Between a drone's centre frame and the folding joint of each arm runs a short spar, which also hides the arm's wiring.

Distances are from its inner end.

- Inner socket: bore 38.2 mm, gripping at 0 to 9 mm and at 45 to 57 mm.
- Outer socket: bore 38.2 mm, from 136 mm to a floor at 180 mm.
- Both joints are glued, and each has a 4 mm spring pin, level and across the axis, at 51 and at 162 mm.
- Rotor thrust: 65 N upward, at 680 mm.
- Three leads lie inside in waves and need a 32 mm bore.
- Damp reaches it; the sockets are aluminium.
- 600 a year.

Thrust bends the spar most where it leaves the inner socket: 65 N x 623 mm = 40.5 N m. A round tube of 38 mm fills the sockets with a 0.1 mm glue gap. With a 1 mm wall its section modulus is 1,048 mm³ and the stress 39 MPa, far below the yield of 6061-T6. A thicker wall would only add weight, and the 36 mm bore leaves the leads room.

Aluminium in aluminium sockets avoids a corrosion couple, and anodising protects the surface.

The piece is stock tube, sawn to 180 mm and drilled through twice. Both 4 mm holes run level, so they sit at mid-height, where bending stress is lowest.

The model, in CadQuery:

```python
"""Stub tube. x runs outward from its inner end; z, along the pins, lies level in the drone."""

import cadquery as cq

ROOT_R = 117
ROOT_L = 60
ROOT_RING = 12
ROOT_FLOOR = 3
TUBE_D, TUBE_WALL = 38, 1
STUB_PIN_D = 4
STUB_PIN_R = (ROOT_R + ROOT_L - ROOT_RING / 2, 282)
FOLD_R = 320
SOCKET_FLOOR = -20


def tube(diameter, wall, length, holes):
    """A sawn tube along x, cross-drilled along z."""
    piece = (
        cq.Workplane("YZ")
        .circle(diameter / 2)
        .circle(diameter / 2 - wall)
        .extrude(length)
    )
    for x, d in holes:
        piece = piece.cut(
            cq.Workplane("XY").center(x, 0).circle(d / 2).extrude(diameter, both=True)
        )
    return piece


STUB_R = ROOT_R + ROOT_FLOOR
STUB_L = FOLD_R + SOCKET_FLOOR - STUB_R

result = tube(TUBE_D, TUBE_WALL, STUB_L, [(r - STUB_R, STUB_PIN_D) for r in STUB_PIN_R])
```
